Inside a potted vehicle regulator, the circuit board's minus must be bonded to the cast housing. Design the link between them.

Datum: the axis of an M4 screw where it leaves the inside of the housing's back wall. The screw is turned from outside and stands 3.2 mm into the housing. There a slot 3.8 mm deep, measured from the wall, has side cheeks 12.6 mm apart at the narrowest and a floor 7 mm below the axis. In front of the slot, the housing's own floor lies 6 mm above the axis. The wall leans back 1.5° towards the top.

The board is level, its underside 7.6 mm and its top 9.2 mm above the axis. Its rear edge is 2.2 mm from the datum. The solder slot, routed to suit you, is centred 5.8 mm from the datum. A metal cover lies 13 mm above the axis.

The link is for leakage current; the load returns through the harness. Misfit between wall and board must not load the solder. 200,000 a year.

Two jobs pull apart here: the wall end must be clamped hard, and the board end must give.

The wall end is a 12 mm square head in 1 mm brass C260. It lies between the cheeks, which stop it turning with the screw. It has a 5.4 mm hole for an M4 clinch nut; head and nut together are 3 mm deep, which the screw just fills. The hole's centre is only 6 mm from the head's edges, where makers of such nuts ask for about 7 mm. The cheeks leave no room for a wider head, so the nut is pressed in while the head lies in a close-fitting steel nest, which keeps its edges from bulging.

The board end is a neck only 3 mm wide. It climbs behind the board's edge, arches over and comes down through the slot, ending 0.65 mm below the board and 0.9 mm above the housing's floor. This leaves about 12 mm of free strip above the head. That is too stiff to protect a finished joint: 0.1 mm of misfit takes tens of newtons to bend out, all of it through the solder. So the neck must hang loose in the slot while the head is screwed to the wall, and be soldered last. A round-ended slot of 4.4 x 1.4 mm gives it about 0.2 mm of play towards and away from the wall. The bracket leans with the wall, which puts the arch's top 12.1 mm above the axis, 0.9 mm under the cover.

A progressive die pierces, bends the neck twice and parts the piece off. The nut is pressed in afterwards, in a nest with a gap for the neck. The inner bend radius is 1 mm, and the hole stays well away from the bends. Tin plating helps both contact and solder.

CAD program (OpenSCAD, mm):

```openscad
// Earth bracket. Bonds minus to the housing. The cheeks keep its head from turning, and its slim neck is soldered last, so that misfit does not load the joint.

$fn = 96;

BRACKET_T = 1;
BRACKET_WIDTH = 12;
BRACKET_BEND_R = 1;
BRACKET_R = 1;
NECK_WIDTH = 3;
NECK_TOP = 11.5;
NECK_REACH = 6;
NECK_END = 6.8;
NUT_SHANK = 5.4;  // near the head's edges, which a nest holds while the nut is pressed in

half = BRACKET_T / 2;
eps = 0.01;

// Area under the neck's two bends, from height bottom up
module arch(r, bottom) {
    mid_r = BRACKET_BEND_R + half;
    left = half + mid_r;
    right = NECK_REACH - mid_r;
    hull() {
        for (x = [left, right])
            translate([x, NECK_TOP - mid_r]) circle(r);
        translate([left - r, bottom]) square([right - left + 2 * r, 1]);
    }
}

module neck() {
    rotate([90, 0, 0])
        linear_extrude(NECK_WIDTH, center = true)
            difference() {
                arch(BRACKET_BEND_R + BRACKET_T, 0);
                arch(BRACKET_BEND_R, -1);
                // The free end stops short of the plate's middle
                translate([BRACKET_T, -1])
                    square([NECK_REACH + BRACKET_T, NECK_END + 1]);
            }
}

module plate_profile() {
    corner = BRACKET_WIDTH / 2 - BRACKET_R;
    hull()
        for (x = [-corner, corner], y = [-corner, corner])
            translate([x, y]) circle(BRACKET_R);

    // Fillets between the plate and the neck
    root = NECK_WIDTH / 2 + BRACKET_R;
    difference() {
        translate([-root, corner]) square([2 * root, 2 * BRACKET_R]);
        for (x = [-root, root])
            translate([x, BRACKET_WIDTH / 2 + BRACKET_R]) circle(BRACKET_R);
    }
}

module bracket() {
    difference() {
        union() {
            neck();
            rotate([90, 0, 90])
                linear_extrude(BRACKET_T) plate_profile();
        }
        translate([-eps, 0, 0])
            rotate([0, 90, 0])
                cylinder(h = BRACKET_T + 2 * eps, r = NUT_SHANK / 2);
    }
}

bracket();
```
